At the inner end of a solenoid coil, magnetic flux has to pass from the steel case to the flange of the fixed pole. This ring carries it. Take z from the valve's flat end face, on which the coil sits.

- Pole flange: 28 mm in diameter, up to z = 3.7. The coil, ring included, must slide off over it by hand.
- Case: 45 mm outside, bored 40.5 mm up to z = 4, then 40. Its last 0.8 mm is rolled inward over the ring and must finish flush at z = 0.
- The winding's former begins at z = 4.
- A 29 × 1.5 O-ring between ring and valve face keeps rain out of the gap round the pole.
- The armature is 15.8 mm in diameter; its flux must not be choked.

Plastic is later moulded in behind the ring. We need 3,000 a year, for outdoor use.

The ring fills the 4 mm between valve face and former. It is mild steel, turned from hollow bar so that little is cut away, and zinc plated.

The bore is 28.4 mm, which clears the pole flange by 0.2 mm a side. A recess 32 mm across and 1.2 deep in the valve side takes the O-ring and squeezes its 1.5 mm cord by 20%. That leaves 2.8 mm of height at the bore: π × 28.4 × 2.8 = 250 mm² of steel in the ring, still above the armature's 196.

The outside is 40.55 mm, a 0.05 mm press fit in the case. Towards the valve it has a 0.8 mm chamfer at 45°. The case's end is rolled onto this cone, which locks the ring and leaves the end flush. A smaller chamfer on the other edge starts the press fit.

The part in OpenSCAD (millimetres):

```openscad
// Flux ring.

$fn = 192;

PRESS = 0.05;
POLE_FLANGE = 28;
CASE_SEAT = 40.5;
CASE_LIP = 0.8;
PLATE_T = 4;

// the coil's O-ring recess
COIL_SEAL_SEAT = 32;
COIL_SEAL_DEPTH = 1.2;

// [diameter, z]
FLUX_OUTSIDE = [
    [CASE_SEAT - 2 * CASE_LIP, 0],
    [CASE_SEAT + PRESS, CASE_LIP],
    [CASE_SEAT + PRESS, PLATE_T - 0.5],
    [CASE_SEAT - 0.4, PLATE_T]
];
FLUX_BORE = POLE_FLANGE + 0.4;
FLUX_INSIDE = [
    [FLUX_BORE, PLATE_T],
    [FLUX_BORE, COIL_SEAL_DEPTH],
    [COIL_SEAL_SEAT, COIL_SEAL_DEPTH],
    [COIL_SEAL_SEAT, 0]
];
profile = concat(FLUX_OUTSIDE, FLUX_INSIDE);

rotate_extrude()
    polygon([for (p = profile) [p[0] / 2, p[1]]]);
```
